This is the foot of a benchtop welding positioner, 60 a year. Measured from a point on the bench under the tilt axis (x sideways, y to the rear), it must offer a flat deck 45 mm above the bench for two bracket feet. These cover x = 208 to 254 mm on each side and y = 46 to 334, with M8 threads at x = ±238, y = 90, 195 and 300, and the deck must locate them.

On the left half stands a control box, fixed by M5 at (2, 118), (2, 232), (-55, 327) and (-168, 327) and M4 at (-196, 92) and (-196, 190), plus boards and earth points. A foot pedal 30 mm high is stowed underneath. The brackets bring down about 1,000 N in all. Four M12 bolts hold the base to a bench drilled by hand, within an area of 750 by 650 mm. Spatter and grinding dust fall on it.

One sheet bent to a hat section gives the deck, two legs and two bench flanges without a weld. I use 8 mm S235, laser-cut, bent and powder-coated. The threads, the earth points and the deck under the box's M5 feet are masked before coating: the mains earth needs bare metal there. It is 660 mm wide and 450 mm long.

The legs stand just outside the bracket screws. The deck is flat to x = 248.5 mm, so the outer 5.5 mm of each foot hang over the bend. That does no harm, as the screws and the loaded inner edge bear on the flat. The load comes down at the tilt axis, 46 mm ahead of the feet, and so bears mostly on their front ends. Even with 1,000 N on the inner edge of one foot's front 50 mm, 51 mm from the leg, the deck sees 1,000 × 51 / (50 × 8² / 6) = 96 MPa, against a yield point of 235 MPa, so it needs no ribs. Under it 37 mm stay free, enough for the pedal.

The bracket holes are 8.4 mm, close on M8, because they locate the brackets. They end 6 mm from the bends, which would pull them out of round, so they are drilled after bending. The bench holes are 16 mm and forgive 2 mm of error each way in hand-drilled bolt positions. They sit in the 67 mm flanges, where a spanner reaches them from above. Most box fixings are threads in the deck; two 5.5 mm holes take screws from below. The edges are brushed before bending.

The model, in FreeCAD:

```python
"""Base. Hat section. The brackets and the box wall are screwed on from below."""

import FreeCAD as App
import Part
from FreeCAD import Vector

PLATE, PLATE_R = 8, 6.5
CLEAR = {3: 3.4, 4: 4.5, 5: 5.5, 6: 6.6, 8: 9, 10: 11}
EDGE_BREAK = 0.3  # on the cut edges of sheets too large for the tumbler; their blanks are brushed by hand
BASE_W, DECK_W, DECK_Z = 660, 526, 45
BASE_FRONT, BASE_REAR, BASE_CORNER = -110, 340, 12
BENCH_HOLE, BENCH_X, BENCH_Y = 16, 304, (-44, 274)
FOOT_HOLE_X, FOOT_HOLE_Y = 238, (90, 195, 300)
FOOT_HOLE = 8.4  # close holes in the deck, which locate the brackets
BOX_FOOT_HOLES = [(2, 118), (2, 232)]
PANEL_SCREWS = [(-196, 92), (-196, 190)]
REAR_FOOT_HOLES = [(-55, 327), (-168, 327)]
SUPPLY_AT = (-75, 145)
TRAY_HOLES = (50, 141)
TRAY_SHIFT = 15
BOARD_AT = (-159, 146)
BOARD_HOLES = (52, 156)
EARTH_SCREWS = [(-160, 250), (-160, 278)]


def grid_of(size, at=(0, 0)):
    return [(at[0] + i * size[0] / 2, at[1] + j * size[1] / 2) for j in (-1, 1) for i in (-1, 1)]


def bend_edges(sheet, places):
    """The edges along Y at the given distances from the middle and heights."""
    return [
        edge for edge in sheet.Edges
        if abs(edge.BoundBox.YLength - (BASE_REAR - BASE_FRONT)) < 0.001
        and any(abs(abs(edge.CenterOfMass.x) - x) < 0.001 and abs(edge.CenterOfMass.z - z) < 0.001 for x, z in places)
    ]


def cut_edges(sheet, thickness):
    """The edges of a sheet's outline and openings, on both its faces."""
    skins = [face for face in sheet.Faces if all(abs(edge.Length - thickness) > 0.001 for edge in face.Edges)]
    edges = [edge for face in skins for edge in face.Edges]
    return [edge for edge in edges if sum(edge.isSame(other) for other in edges) == 1]


def drills(d, places):
    return [Part.makeCylinder(d / 2, DECK_Z + 2, Vector(x, y, -1)) for x, y in places]


BOARD_POSTS, TRAY_POSTS = grid_of(BOARD_HOLES, BOARD_AT), grid_of(TRAY_HOLES, (SUPPLY_AT[0] + TRAY_SHIFT, SUPPLY_AT[1]))
FOOT_HOLES = [(side * FOOT_HOLE_X, y) for side in (1, -1) for y in FOOT_HOLE_Y]

end, outer, inner = BASE_W / 2, DECK_W / 2, DECK_W / 2 - PLATE
outline = [
    (-end, 0), (-inner, 0), (-inner, DECK_Z - PLATE), (inner, DECK_Z - PLATE), (inner, 0), (end, 0),
    (end, PLATE), (outer, PLATE), (outer, DECK_Z), (-outer, DECK_Z), (-outer, PLATE), (-end, PLATE),
]
points = [Vector(x, BASE_FRONT, z) for x, z in outline]
section = Part.Face(Part.makePolygon(points + points[:1]))
base = section.extrude(Vector(0, BASE_REAR - BASE_FRONT, 0))
base = base.makeFillet(PLATE_R, bend_edges(base, [(outer, PLATE), (inner, DECK_Z - PLATE)]))
base = base.makeFillet(PLATE_R + PLATE, bend_edges(base, [(inner, 0), (outer, DECK_Z)]))

corners = [
    edge for edge in base.Edges
    if abs(edge.BoundBox.ZLength - PLATE) < 0.001 and abs(abs(edge.CenterOfMass.x) - end) < 0.001
]
base = base.makeFillet(BASE_CORNER, corners)
base = base.cut(drills(BENCH_HOLE, [(side * BENCH_X, y) for side in (1, -1) for y in BENCH_Y]))
if base.ShapeType != "Solid":
    base = base.Solids[0]
base = base.makeChamfer(EDGE_BREAK, cut_edges(base, PLATE))

for d, places in ((FOOT_HOLE, FOOT_HOLES), (CLEAR[5], BOX_FOOT_HOLES)):
    base = base.cut(drills(d, places))
for d, places in ((5, REAR_FOOT_HOLES), (4, PANEL_SCREWS + EARTH_SCREWS), (3, BOARD_POSTS + TRAY_POSTS)):
    base = base.cut(drills(d, places))
    # the threads' open ends are countersunk
    sink = d / 2 + EDGE_BREAK
    base = base.cut([Part.makeCone(sink, 0, sink, Vector(x, y, DECK_Z - PLATE)) for x, y in places])

result = base
Part.show(result)
```
